A crawler's narrow hull hangs between its wheel housings. Design the crosspiece that joins them at one end; the same piece, turned round, serves the other.

Datum: the hull's underside, on the centreline midway between the axles, 147 mm above the ground. The hull is 76 wide and ends 100 mm ahead and 244 behind. It can take fixings 94.5 mm from the datum. The housings' flat inner faces are at x = ±80. They can be fixed 126 mm from the datum, between 7 and 36 below the hull; a boss there, 10 across and 4 high, sits 26 below. Two small screws in the hull's underside, at x = ±6.5 and 96.6 ahead of the datum, must stay reachable, and so must two at x = ±34.6, 100 behind it. M4 screws at x = ±45, 124 out, hold a guard bar on top. Debris 100 mm high passes underneath.

Each wheel stands at x = ±155 and may carry 98 N, with knocks on top. Yearly need: 120.

A plain plate as deep as the legs would clear the debris by only 4 mm, so I make an arch, which clears it by 35: high in the middle, with legs only where the housings are fixed. I mill it from 6061-T6, because hull and housings must line up, and milled faces with bored dowel holes place them exactly.

The crossbar is 12 high and 14 thick, so 135 mm stays free beneath it. The legs are 13 mm thick and end 104 mm above the ground. With 98 N at the wheel, the bar is weakest at the guard bar's screw holes: 98 x 110 / 176 = 61 MPa, which leaves room for knocks.

A shelf reaches back under the hull, with two M6 bolts and two 5 mm dowels. Each leg has one M5 screw and two dowels, set apart so the housing cannot twist. A pocket 0.3 mm deeper than the housing's boss lets the wide faces meet. Two 5 mm holes through the shelf leave the hull's front pair of small screws reachable with a key. The rear pair lies just outside the shelf, which ends at x = ±32.

The model, in FreeCAD:

```python
"""Bridge, as it stands at the front: x runs across, -y is ahead, and z is up from the ground, so the brief's datum lies at z = 147."""

import math
import FreeCAD as App
import Part
from FreeCAD import Vector

CASE_X = 80
CASE_BOSS_D = 10
BOSS_H = 4
BOSS_ROOM = BOSS_H + 0.3  # a boss stands clear of its pocket's floor, so only the wide faces bear
BRIDGE_FACE, BRIDGE_T, BRIDGE_LOW, BRIDGE_TOP, LEG_X, LEG_LOW = 133, 14, 135, 147, 67, 104
BRIDGE_SCREW = (126, 121)
BRIDGE_DOWELS = [(126, 140), (126, 111)]
BAR_SCREWS = (45, 124)
HULL_BOLT_X, HULL_DOWEL_X, HULL_BOLT_Y = 16, 27, 94.5
LID_SCREW_X = 34.6
BELLY_SCREWS = [(s * 6.5, -96.6) for s in (-1, 1)] + [(s * LID_SCREW_X, y) for y in (-50, -2, 46, 100) for s in (-1, 1)]
CLEARANCE = {1.6: 1.8, 2: 2.4, 2.5: 2.9, 3: 3.4, 4: 4.5, 5: 5.5, 6: 6.6}
CAP_HEAD = {1.6: 3, 2: 3.8, 2.5: 4.5, 3: 5.5, 4: 7, 5: 8.5, 6: 10}
TIGHT = 0.02
X = Vector(1, 0, 0)
Z = Vector(0, 0, 1)
SIDES = (-1, 1)


def drilled(part, places, d, deep):
    """Bores from each place's point, against the way it faces."""
    return part.cut([Part.makeCylinder(d / 2, deep, point, way * -1) for point, way in places])


def seat(part, places, d, deep, lead=0.4):
    """A bore with a lead-in."""
    part = drilled(part, places, d, deep)
    return part.cut([Part.makeCone(d / 2 + lead, d / 2, lead, point, way * -1) for point, way in places])


def rounded(points):
    """A polygon; a third number at a point is the radius there."""
    corners = [Vector(p[0], p[1], 0) for p in points]
    bends = []
    for i, p in enumerate(points):
        here = corners[i]
        if len(p) < 3:
            bends.append([here])
            continue
        r = p[2]
        before = (corners[i - 1] - here).normalize()
        after = (corners[(i + 1) % len(corners)] - here).normalize()
        half = before.getAngle(after) / 2
        reach = r / math.tan(half)
        middle = (before + after).normalize() * (r / math.sin(half) - r)
        bends.append([here + before * reach, here + middle, here + after * reach])
    edges = []
    for i, bend in enumerate(bends):
        if len(bend) == 3:
            edges.append(Part.Arc(*bend).toShape())
        edges.append(Part.LineSegment(bend[-1], bends[(i + 1) % len(bends)][0]).toShape())
    return Part.Face(Part.Wire(edges))


def mirrored(half):
    """A whole outline from its half on +x."""
    return half + [(-p[0], *p[1:]) for p in half[::-1] if p[0]]


HULL_BOLTS, HULL_DOWELS = [[(s * x, -HULL_BOLT_Y) for s in (-1, 1)] for x in (HULL_BOLT_X, HULL_DOWEL_X)]


def make_bridge():
    back = BRIDGE_T - BRIDGE_FACE

    def across(spot):
        return [(Vector(s * CASE_X, -spot[0], spot[1]), X * s) for s in SIDES]

    p = rounded(mirrored([(CASE_X, BRIDGE_TOP), (CASE_X, LEG_LOW), (LEG_X + 9, LEG_LOW), (LEG_X, LEG_LOW + 9), (LEG_X, BRIDGE_LOW, 5.5)])).extrude(Z * BRIDGE_T)
    p.Placement = App.Placement(Vector(0, back, 0), App.Rotation(X, 90))
    shelf = rounded(mirrored([(45, back - 1), (45, back), (32, back, 5.5), (32, 8 - HULL_BOLT_Y, 5)])).extrude(Z * (BRIDGE_TOP - BRIDGE_LOW))
    shelf.translate(Z * BRIDGE_LOW)
    p = p.fuse(shelf).removeSplitter()

    p = drilled(p, across(BRIDGE_SCREW), CLEARANCE[5], CASE_X - LEG_X)
    p = drilled(p, across(BRIDGE_SCREW), CASE_BOSS_D + 0.5, BOSS_ROOM)
    for pin in BRIDGE_DOWELS:
        p = seat(p, across(pin), 5 - TIGHT, 6.5, 0.3)
    for d, spots in ((6, HULL_BOLTS), (4, [(s * BAR_SCREWS[0], -BAR_SCREWS[1]) for s in SIDES])):
        heads = [(Vector(x, y, BRIDGE_LOW), Z * -1) for x, y in spots]
        p = drilled(p, heads, CLEARANCE[d], BRIDGE_TOP - BRIDGE_LOW)
        p = seat(p, heads, CAP_HEAD[d] + 0.5, d, 0.3)
    p = seat(p, [(Vector(x, y, BRIDGE_TOP), Z) for x, y in HULL_DOWELS], 5 - TIGHT, BRIDGE_TOP - BRIDGE_LOW, 0.3)
    p = drilled(p, [(Vector(x, y, BRIDGE_TOP), Z) for x, y in BELLY_SCREWS[:2]], CAP_HEAD[2.5] + 0.5, BRIDGE_TOP - BRIDGE_LOW)
    return p


result = make_bridge()
Part.show(result)
```
